A microsurgical grasper holds 10-0 sutures between two identical jaws on one pin, the second turned half round about its length. Each is pulled by a cord loop. Needed: 20,000 a year.

Datum: the pin's axis, along y, with y = 0 in the middle of the link's fork; the point lies toward −z.

- Pin: Ø0.72 mm.
- Link's fork: 2.15 wide, shared by both jaws. Its ears are 1.8 wide and end at R1.2 about the pin.
- Cord: 0.12 thick, 10 N, in the plane y = 0.8, arriving 0.86 from the axis on either side. A knot 0.36 thick and 0.55 long in the loop's middle must be held.
- Swing: ±80° or more.
- Grip at the point: 0.9 N or more after cord friction of about a quarter. Side load: 0.5 N.
- Point: 0.15 wide or less, at most 6.8 from the axis. When shut, the two points may stand 0.10 aside of each other.
- Suture held over 3 mm or more.
- Shut, the pair passes a 3.6 mm bore.

The point decides the steel. At 5.8 mm from the axis the cord gives 10 × 0.86 / 5.8 = 1.48 N, or about 1.1 N after friction. Just behind a tip 0.10 wide and 0.06 thick, the full 1.48 N and the side load together bend it with about 700 MPa. Stainless 420, hardened to 48 HRC, yields at about 1200.

The jaw is metal injection moulded with a blunt end. After hardening, the hub faces, the gripping platform and the three tapers are ground from the bore.

- The platform is 3.75 long and toes in by 0.005, so the points close first.
- The bore is 0.75 +0.02/0, because play lets the hub cock and moves the point sideways.
- The pulley's groove is 0.2 wide, at R0.8. A dovetail pocket of 0.60 × 0.44 holds the knot, which is too thick for the groove.
- The cheek is hollowed to R1.32, 0.12 clear of the ear's end. It stops on the ear's edge at 100°.

The part in FreeCAD (millimetres):

```python
"""Jaw. Pulley and pointed blade in one piece; shut, two of them make up the body's diameter."""

import FreeCAD as App
import Part
from FreeCAD import Vector
from math import hypot, radians, sin, tan

BODY_D = 3.0
BODY_R = BODY_D / 2
JAW_LENGTH = 5.8
SIDE_PLAY = 0.06  # in all, in the link's fork; after hardening the fork is lapped, and the hubs that run in it are ground
ROOM = 0.12  # between faces that stay as moulded
EDGE = 0.05  # lead-ins and softened edges
THROUGH = 4 * BODY_D  # a cut that clears any piece
TENDON_D = 0.12
KNOT_D, KNOT_L = 3 * TENDON_D, 0.55  # a figure-of-eight in the middle of a jaw's loop
LINK_GAP = 2.15
EAR_W, EAR_END_R = 1.8, 1.2
JAW_BORE = 0.75
GROOVE_Y = 0.8  # plane of a jaw's tendon
POINT_W, POINT_T = 0.1, 0.06
SIDE_TAPER_AT, SIDE_TAPER_Y = 1.7, 1.25
BACK_TAPER_AT = 2.05
PLATFORM_L = JAW_LENGTH - BACK_TAPER_AT
TOE_IN, RELIEF = 0.005, 0.08  # the ground platform falls back by TOE_IN, the face behind it by RELIEF
SIDE_TAPER = (SIDE_TAPER_Y - POINT_W / 2) / (JAW_LENGTH - SIDE_TAPER_AT)
BACK_TAPER = (BODY_R - POINT_T) / PLATFORM_L
NECK_W, NECK_X, NECK_END, NECK_R = 1.4, 1.1, 0.85, 0.3
LIP_W, LIP_LENGTH = 0.9, 0.45  # the neck's lip reaches over the other jaw's drum
SHOULDER_END = 1.6
LEDGE_AT, LEDGE_R = 1.8, 0.25
BLEND_R = 0.1  # at the lip's end and the ledge's root
CHEEK_AT, CHEEK_Y = 1.0, 1.15
CHEEK_R = EAR_END_R + ROOM  # the cheek is hollowed round the link's ear
DRUM_R, DRUM_W = 0.75, 0.55
FLANGE_R, GROOVE_R, GROOVE_W = 1.0, 0.8, 2 * GROOVE_Y - NECK_W
HUB_PLAY = SIDE_PLAY / 3  # at each ear and between the hubs
HUB_IN, HUB_OUT = HUB_PLAY / 2, LINK_GAP / 2 - HUB_PLAY
HUB_SINK = JAW_BORE + EDGE
THRUST_R, THRUST_H = 0.6, 0.04  # the hubs run on each other with a raised, ground ring
POCKET_L, POCKET_H, DOVETAIL = KNOT_L + EDGE, KNOT_D + 0.08, 10  # the knot's pocket narrows toward the rim
JAW_STOP = 100
X, Y, Z = Vector(1, 0, 0), Vector(0, 1, 0), Vector(0, 0, 1)


def outline(u, v, corners):
    """Face within corners given along u and v; a third number is the corner's radius."""
    points = [u * c[0] + v * c[1] for c in corners]
    edges, ends = [], []
    for i, (p, c) in enumerate(zip(points, corners)):
        if len(c) == 2:
            ends.append((p, p))
            continue
        r = c[2]
        back = (points[i - 1] - p).normalize()
        ahead = (points[(i + 1) % len(points)] - p).normalize()
        half = back.getAngle(ahead) / 2
        start, end = p + back * (r / tan(half)), p + ahead * (r / tan(half))
        middle = p + (back + ahead).normalize() * (r / sin(half) - r)
        edges.append(Part.Arc(start, middle, end).toShape())
        ends.append((start, end))
    for i in range(len(ends)):
        edges.append(Part.LineSegment(ends[i - 1][1], ends[i][0]).toShape())
    return Part.Face(Part.Wire(Part.sortEdges(edges)[0]))


def on_skin(edge):
    """Whether an edge lies on the body's round outside."""
    middle = edge.valueAt((edge.FirstParameter + edge.LastParameter) / 2)
    return hypot(middle.x, middle.y) > BODY_R - 1e-3


def countersink(at, outward, d):
    """Cone of 90 degrees, d across in the face at that point."""
    return Part.makeCone(0, d / 2, d / 2, at - outward * (d / 2), outward)


def pocket_sketch():
    """Floor of the knot's pocket in a jaw."""
    end, slant, half = POCKET_L / 2, POCKET_H / 2 * tan(radians(DOVETAIL)), POCKET_H / 2
    pocket = outline(X, Z, [(end + slant, half, EDGE), (-end - slant, half, EDGE), (slant - end, -half), (end - slant, -half)])
    return pocket.translated(Vector(0, DRUM_W, -GROOVE_R))


cored = True
machined = True

rise = (BODY_R - NECK_X) / (SHOULDER_END - NECK_END)
peak = (SHOULDER_END * rise + BACK_TAPER_AT * BACK_TAPER) / (rise + BACK_TAPER)
ledge_y = POINT_W / 2 + SIDE_TAPER * (JAW_LENGTH - LEDGE_AT)
at_stop = App.Placement(Vector(0, NECK_W / 2, 0), App.Rotation(Y, JAW_STOP))
pocket = pocket_sketch()

jaw = Part.makeCylinder(BODY_R, THROUGH, Vector(0, 0, THROUGH / 2), Vector(0, 0, -1))
# Seen along the pin: platform, neck, shoulder and back taper
side_view = outline(X, Z, [
    (RELIEF, 0), (TOE_IN, -BACK_TAPER_AT), (0, -JAW_LENGTH), (POINT_T, -JAW_LENGTH),
    (NECK_X + (peak - NECK_END) * rise, -peak), (NECK_X, -NECK_END, NECK_R), (NECK_X, 0, BLEND_R)])
jaw = jaw.common(side_view.translated(Y * -BODY_D).extrude(Y * (2 * BODY_D)))
# Seen on the gripping face: lip, recess, ledge, side tapers and cheek
plan = outline(Y, Z, [
    (-LIP_W / 2, 0), (-NECK_W / 2, -LIP_LENGTH, NECK_R), (-NECK_W / 2, -LEDGE_AT, BLEND_R), (-ledge_y, -LEDGE_AT, LEDGE_R),
    (-POINT_W / 2, -JAW_LENGTH), (POINT_W / 2, -JAW_LENGTH), (SIDE_TAPER_Y, -SIDE_TAPER_AT), (CHEEK_Y, -CHEEK_AT),
    (NECK_W / 2, -CHEEK_AT), (NECK_W / 2, -LIP_LENGTH, NECK_R), (LIP_W / 2, 0)])
jaw = jaw.common(plan.translated(X * -BODY_D).extrude(X * (2 * BODY_D)))
# Room for the link's ear
jaw = jaw.cut(Part.makeCylinder(CHEEK_R, BODY_R, Vector(0, NECK_W / 2, 0), Y))
# At the stop the cheek's top lies flat on that ear's edge
ear = Part.makeBox(EAR_W, BODY_R, BODY_D, Vector(-EAR_W / 2, 0, 0))
jaw = jaw.cut(ear.transformed(at_stop.toMatrix()))
# Room for the other jaw's drum and flange
jaw = jaw.cut(Part.makeCylinder(DRUM_R + ROOM, BODY_R, Vector(0, HUB_IN + THRUST_H - BODY_R, 0), Y))
jaw = jaw.cut(Part.makeCylinder(FLANGE_R + ROOM, BODY_R, Vector(0, ROOM - DRUM_W - BODY_R, 0), Y))
# Hub: thrust ring, drum and grooved pulley
groove_x = GROOVE_R + GROOVE_W / 2
groove_low = Vector(groove_x, GROOVE_Y - GROOVE_W / 2, 0)
groove_high = Vector(groove_x, GROOVE_Y + GROOVE_W / 2, 0)
hub_line = Part.makePolygon([
    groove_high, Vector(FLANGE_R, groove_high.y, 0), Vector(FLANGE_R, HUB_OUT, 0), Vector(0, HUB_OUT, 0),
    Vector(0, HUB_IN, 0), Vector(THRUST_R, HUB_IN, 0), Vector(THRUST_R, HUB_IN + THRUST_H, 0),
    Vector(DRUM_R, HUB_IN + THRUST_H, 0), Vector(DRUM_R, DRUM_W, 0), Vector(FLANGE_R, DRUM_W, 0),
    Vector(FLANGE_R, groove_low.y, 0), groove_low])
groove_line = Part.Arc(groove_low, Vector(GROOVE_R, GROOVE_Y, 0), groove_high).toShape()
hub = Part.Face(Part.Wire(hub_line.Edges + [groove_line])).revolve(Vector(0, 0, 0), Y, 360)
# The hub's seam is turned to where the neck and the knot's pocket take it away
hub = hub.rotated(Vector(0, 0, 0), Y, 80)
jaw = jaw.fuse(hub).removeSplitter()
# Softened edges of the neck and the shoulder
soft = [e for e in jaw.Edges
        if abs(e.CenterOfMass.y) > LIP_W / 2
        and all(v.X > NECK_X - 1e-3 and abs(abs(v.Y) - NECK_W / 2) < EDGE for v in e.Vertexes)]
jaw = jaw.makeFillet(EDGE / 2, soft)
# A web fills the narrow corner between lip and flange
web = Part.makeCylinder(FLANGE_R, DRUM_W - LIP_W / 2, Vector(0, LIP_W / 2, 0), Y)
web = web.common(Part.makeBox(FLANGE_R, DRUM_W - LIP_W / 2, LIP_LENGTH, Vector(0, LIP_W / 2, -LIP_LENGTH)))
jaw = jaw.fuse(web).removeSplitter()
# A groove in the cheek's top keeps clear of the opening strand right up to the stop
groove = Part.makeBox(ROOM, GROOVE_W, BODY_D, Vector(EAR_W / 2, 0, 0))
jaw = jaw.cut(groove.transformed(at_stop.toMatrix())).removeSplitter()
# Blend between the cheek and the round back
blend = [e for e in jaw.Edges
         if on_skin(e) and all(v.Y > NECK_W / 2 + GROOVE_W + EDGE / 10 for v in e.Vertexes)]
jaw = jaw.makeFillet(EDGE, blend)
if cored:
    # Pocket for the tendon's knot, which the link's ear covers
    jaw = jaw.cut(pocket.extrude(Y * BODY_R))
if machined:
    jaw = jaw.cut(Part.makeCylinder(JAW_BORE / 2, THROUGH, Vector(0, -THROUGH / 2, 0), Y))
    jaw = jaw.cut(countersink(Vector(0, HUB_OUT, 0), Vector(0, 1, 0), HUB_SINK))
    jaw = jaw.cut(countersink(Vector(0, HUB_IN, 0), Vector(0, -1, 0), HUB_SINK))

result = jaw
Part.show(result)
```
